Design the fixed spring contact that grips a switch's copper blade and carries 30 A. It is held by one M5 bolt on a copper strap 12 wide; taking the bolt as datum, the blade turns about an axis 53 mm away and 17.5 above the strap, and when closed it lies level at that height, 2.5 thick, 10 deep and reaching to within 5 mm of the bolt. Between 19.5 and 26.5 mm from the bolt, two moulded ribs 8.2 apart stand 2 mm above the strap's face and can keep the part from turning. The blade arrives edge-first from above at speed, friction may cost at most 0.5 N m about that axis, and 12,000 are needed a year.

Gripping and conducting at once suits phosphor bronze strip, and 12,000 a year pays for a multi-slide tool. The strip is 0.8 mm thick, bent at an inside radius of 1.6, and silvered.

Two leaves, 12 wide, rise from the base, centred 12 mm from the bolt and so clear of its head. They lean together to a gap of about 0.5 mm at the blade's centre height, then flare to a mouth some 5 mm wide. The blade spreads each leaf by 1 mm, which should give about 15 N, still to be tested. The stress at the root is then about 15 x 17.1 / 1.28 = 200 MPa. Friction is 2 x 15 x 0.3 x 41 mm = 0.37 N m, within the limit.

One bolt would let the jaw twist out of line, so a tongue 8 wide runs on to 26 mm and lies between the ribs.

CAD program (build123d, mm):

```python
"""Jaw. Its bolt hole is the origin, and its tongue lies between two ribs of the shell. The blade spreads each leaf by 1, with 15 N."""

from build123d import *

PLATE = 2.5
M5_HOLE = 5.5
PAD_DROP = 20
CONTACT_T, CONTACT_R, CONTACT_BASE = 0.8, 1.6, 7.8
JAW_X, JAW_W, JAW_BOLT, JAW_NIP, JAW_MOUTH, JAW_KEY = -41, 12, -53, 0.4, (3, 4), 8


def both_sides(half):
    """The points of a symmetric section, from those of its right half."""
    return [(-x, y) for x, y in reversed(half)] + half


def span(x0, x1, y0, y1):
    """The corners of a rectangle."""
    return [(x0, y0), (x1, y0), (x1, y1), (x0, y1)]


def folded(points, t, radius):
    """The section of a sheet t thick, from its middle line and its inside radius (or one for each bend)."""
    with BuildSketch() as section:
        with BuildLine():
            FilletPolyline(points, radius=[r + t / 2 for r in radius] if isinstance(radius, list) else radius + t / 2)
        trace(line_width=t)
    return section.sketch


t, throat, middle = CONTACT_T, PAD_DROP - PLATE, JAW_X - JAW_BOLT
with BuildPart() as jaw:
    with BuildSketch(Plane.YZ.offset(middle)):
        add(folded(both_sides([(CONTACT_BASE, t / 2), (JAW_NIP, throat), (JAW_MOUTH[0], throat + JAW_MOUTH[1])]), t, CONTACT_R))
    extrude(amount=JAW_W / 2, both=True)
    base = jaw.faces().sort_by(Axis.Z)[0].bounding_box().size.Y
    with BuildSketch():
        Polygon(*span(-6, middle, -base / 2, base / 2), align=None)
        Polygon(*span(middle, middle + JAW_W / 2 + JAW_KEY, -JAW_KEY / 2, JAW_KEY / 2), align=None)
        Circle(M5_HOLE / 2, mode=Mode.SUBTRACT)
    extrude(amount=t)

result = jaw.part
```
